Steel balls of 3 mm run round a tight half turn in a plastic cap, from one bore to another 5.5 mm away. The cap forms the outside of the bend. We need the inside.

The passage is 3.3 mm across, on a centre line of 2.75 mm radius. The cap's pocket is open towards a flat steel face, which closes it once the cap is screwed down. On the bend's axis the pocket has half-round seats of 1.1 mm radius, 5.3 mm long from end to end. The balls push lightly and come past by the thousand, in grease. There is no room for a screw, and the fitter drops the part in by hand before the cap goes on. The yearly need is 3,600.

Balls slide and roll over this part all its life, so I want a slippery plastic that needs little grease: acetal, injection moulded.

The shape is half a spool. Its rim has a 1.7 mm radius, and a groove of 1.65 mm radius runs round it and continues the passage, down to a waist of 1.1 mm. The balls are therefore guided on their inner side all through the bend. The spool is 3.1 mm wide, 0.1 mm clear of the passage on each side.

A trunnion of 1 mm radius and 0.6 mm length on each end lies in the pocket's seats and fixes the bend's centre. The steel face shuts the part in, so it needs no other fastening. Over the trunnions it measures 4.3 mm in a 5.3 mm seat. That spare length takes the stub of the gate, which is on a trunnion's end, away from the balls. The flat face is the mould's parting.

The model, in CadQuery:

```python
"""Turn guide. Half a spool: the inside of a half turn."""

import math

import cadquery as cq

TURN_R = 2.75
PASSAGE_D = 3.3
SPOOL_R, TRUNNION_R, TRUNNION_L, GUIDE_PLAY = 1.7, 1, 0.6, 0.1  # turn guide

width = PASSAGE_D - 2 * GUIDE_PLAY
end = width / 2 + TRUNNION_L
groove = math.sqrt((PASSAGE_D / 2) ** 2 - (TURN_R - SPOOL_R) ** 2)  # half width at the rim

result = (
    cq.Workplane("XY")
    .moveTo(0, -end)
    .lineTo(TRUNNION_R, -end)
    .lineTo(TRUNNION_R, -width / 2)
    .lineTo(SPOOL_R, -width / 2)
    .lineTo(SPOOL_R, -groove)
    .threePointArc((TURN_R - PASSAGE_D / 2, 0), (SPOOL_R, groove))
    .lineTo(SPOOL_R, width / 2)
    .lineTo(TRUNNION_R, width / 2)
    .lineTo(TRUNNION_R, end)
    .lineTo(0, end)
    .close()
    .revolve(180, (0, 0, 0), (0, -1, 0))
)
```
